Fifty of these a year take the drive from a small motor to the first gear of a robot's wheel train, at 2.8:1. Measured from the motor's front face, the 1.5 mm shaft ends at 8 mm and has a 4 mm long knurl, 1.6 mm across, that stops 0.3 mm short of the tip; a fixed wall fills the first 3 mm. The mating acetal gear has 28 teeth of module 0.5, 20° pressure angle and −0.4 profile shift, already thinned by 0.08 mm for backlash. It runs 9.5 mm from the shaft, between 3.6 and 5.6 mm from the motor face, and floats 0.1 mm either way. Screw heads leave a radius of 3.5 mm free around the shaft. The motor turns at about 6,000 rpm when lightly loaded and is rated at 1 mN m, or 2.8 at stall, in dry indoor air without lubrication.

A ratio of 2.8 against 28 teeth gives 10 teeth. At 20° so few teeth are undercut unless the profile is shifted by about 0.41; a shift of +0.4 nearly removes this and matches the gear's −0.4, so the centre distance stays at 9.5 mm. The tips come to 6.4 mm across, 0.3 mm inside the screw heads.

PA6 runs well dry against acetal. At stall the tooth force is 2.8 / 2.5 = 1.1 N, or about 4 MPa at the root over the 2 mm mesh. The teeth are hobbed straight through, since nothing stands in the hob's way.

The 1.45 mm bore is 0.15 mm under the knurl, which bites into the nylon and carries the torque. The length of 4.7 mm covers the whole knurl and leaves 0.3 mm to the wall. A 0.3 mm chamfer at one end of the bore leads the shaft in.

CAD program (CadQuery, mm):

```python
"""Motor pinion. z = 0 is its outer end, level with the shaft's tip 8 mm from the motor's face; z runs toward the motor."""

import math
import cadquery as cq

MODULE = 0.5
PRESSURE_ANGLE = 20
SHIFT = 0.4
PINION_TEETH = 10
LEAD_IN = 0.3
MOTOR_PINION_W = 4.7
MOTOR_PINION_BORE = 1.45


def toward(length, angle):
    return (length * math.cos(math.radians(angle)), length * math.sin(math.radians(angle)))


def tip_d(teeth, shift):
    return MODULE * (teeth + 2 + 2 * shift)


def spur_outline(teeth, shift, backlash):
    """Involute teeth, the first of them on +x."""
    pressure, pitch = math.radians(PRESSURE_ANGLE), MODULE * teeth / 2
    base, tip, root = pitch * math.cos(pressure), tip_d(teeth, shift) / 2, pitch - MODULE * (1.25 - shift)
    thickness = MODULE * (math.pi / 2 + 2 * shift * math.tan(pressure)) - backlash

    def involute(r):
        roll = math.acos(min(base / r, 1))
        return math.tan(roll) - roll

    def flank(r, side, middle):
        return toward(r, middle + side * math.degrees(thickness / (2 * pitch) + involute(pitch) - involute(r)))

    radii = [max(base, root) + (tip - max(base, root)) * k / 4 for k in range(5)]
    step = 360 / teeth
    gear = cq.Workplane("XY").moveTo(*flank(root, -1, 0))
    for tooth in range(teeth):
        middle = tooth * step
        gear = (
            gear.lineTo(*flank(radii[0], -1, middle))
            .spline([flank(r, -1, middle) for r in radii[1:]], includeCurrent=True)
            .threePointArc(toward(tip, middle), flank(tip, 1, middle))
            .spline([flank(r, 1, middle) for r in radii[-2::-1]], includeCurrent=True)
            .lineTo(*flank(root, 1, middle))
            .threePointArc(toward(root, middle + step / 2), flank(root, -1, middle + step))
        )
    return gear.close()


teeth = PINION_TEETH
shift = SHIFT
backlash = 0
width = MOTOR_PINION_W
bore = MOTOR_PINION_BORE

outline = spur_outline(teeth, shift, backlash)
result = (
    outline.extrude(width)
    .cut(cq.Workplane("XY").circle(bore / 2).extrude(width))
    .edges(cq.selectors.NearestToPointSelector((0, 0, width)))
    .chamfer(LEAD_IN)
)
```
